Behind this removable panel sit the breakers of an indoor rack power shelf; users switch them with it in place. Its mounting face is y = 0, forward positive, with x from the shelf's centre and z from its underside. Two upright flanges, from x ±204 out to ±220, form that face, and M3 nuts wait in them at x ±212, z 74 and 162. Breaker noses 45 mm high, centred on z 112, reach from y −1 to 17 in three groups: 27 mm wide at x −189, 90 mm at x −107 and 54 mm at x 159. A rim below ends at z 61, and walls and a cable plate end at z 173.7; the limit above is z 177. Between x −203 and 126 cables rise in front of an edge at y −25. A clip-on brush for 1 mm sheet, with a 2 mm holder and 14 mm bristles, must close that gap from the panel's side. No finger may pass. We build 2,000 yearly.

The brush grips 1 mm sheet, so the panel is 1 mm steel. Its top edge folds back 10 mm and ends at y −9. That leaves 16 mm to the cable plate's edge, exactly the holder and bristles together, and room for the cables to rise.

The bottom edge folds back 10 mm as well, 0.5 mm above the rim, and the two folds stiffen a panel that the windows weaken. Each window is 1 mm larger than its group of noses both ways, too narrow for a finger. Whole groups share one window, so there are no thin webs between breakers.

A turret punch cuts it, a brake folds it, and it is powder coated. Four M3 screws in 3.6 mm holes hold it. The breakers at x 159 switch the mains, so the panel must be earthed: toothed washers under the screw heads cut through the coat.

The model, in CadQuery:

```python
"""Front cover. y is counted from the shelf's rear, so the mounting face lies at y = D = 350."""

import math

import cadquery as cq

W, H = 440, 177
D = 350
T = 1.0
FLANGE = 16  # width of the upright flanges that the panel is screwed to
RETURN = 10
SEAM = 0.8
MOUTH = W / 2 - FLANGE
CORNER = 1.5
LID_TOP = H - T - SEAM  # the panel's top, 1.8 below the limit
CLEAR = {3: 3.6, 4: 4.5, 6: 6.6}
DECK_RIM = 61
NOSE_H = 45
POLE = 18
BIG_POLE = 27
DIN_Z = 112
BATTERY_X = -189
MAINS_X = 177
BRANCH_X = [MAINS_X - 2 * POLE, MAINS_X - POLE]
COMB_X = [-143 + i * POLE for i in range(5)]  # four loads and the surge protector
FRONT_SCREWS = [(s * (W - FLANGE) / 2, z) for s in (-1, 1) for z in (74, 162)]


def flange(z, side, width):
    """A square fold and its leg, towards the rear. z: the leg's outer face; side: 1 at the top, -1 at the foot."""
    y_bend, z_bend = D - T, z - side * 2 * T
    k = math.sqrt(0.5)
    return (
        cq.Workplane("YZ")
        .moveTo(D + T, z_bend)
        .threePointArc((y_bend + 2 * T * k, z_bend + side * 2 * T * k), (y_bend, z))
        .lineTo(D + T - RETURN, z)
        .lineTo(D + T - RETURN, z - side * T)
        .lineTo(y_bend, z - side * T)
        .threePointArc((y_bend + T * k, z_bend + side * T * k), (D, z_bend))
        .close()
        .extrude(width / 2, both=True)
    )


foot = DECK_RIM + 0.5
cover = (
    cq.Workplane("XY", origin=(0, D, foot + 2 * T))
    .box(W, T, LID_TOP - foot - 4 * T, centered=(True, False, False))
    .edges("|Y and <Z")
    .fillet(CORNER)
    .union(flange(foot, -1, 2 * MOUTH - 2))
    .union(flange(LID_TOP, 1, W))
)

for x, width in ((BATTERY_X, BIG_POLE), (COMB_X[2], 5 * POLE), (BRANCH_X[1], 3 * POLE)):
    window = (
        cq.Workplane("XZ", origin=(x, D, DIN_Z))
        .rect(width + 1, NOSE_H + 1)
        .extrude(2 * T, both=True)
    )
    cover = cover.cut(window)

screws = (
    cq.Workplane("XZ", origin=(0, D, 0))
    .pushPoints(FRONT_SCREWS)
    .circle(CLEAR[3] / 2)
    .extrude(2 * T, both=True)
)
result = cover.cut(screws)
```
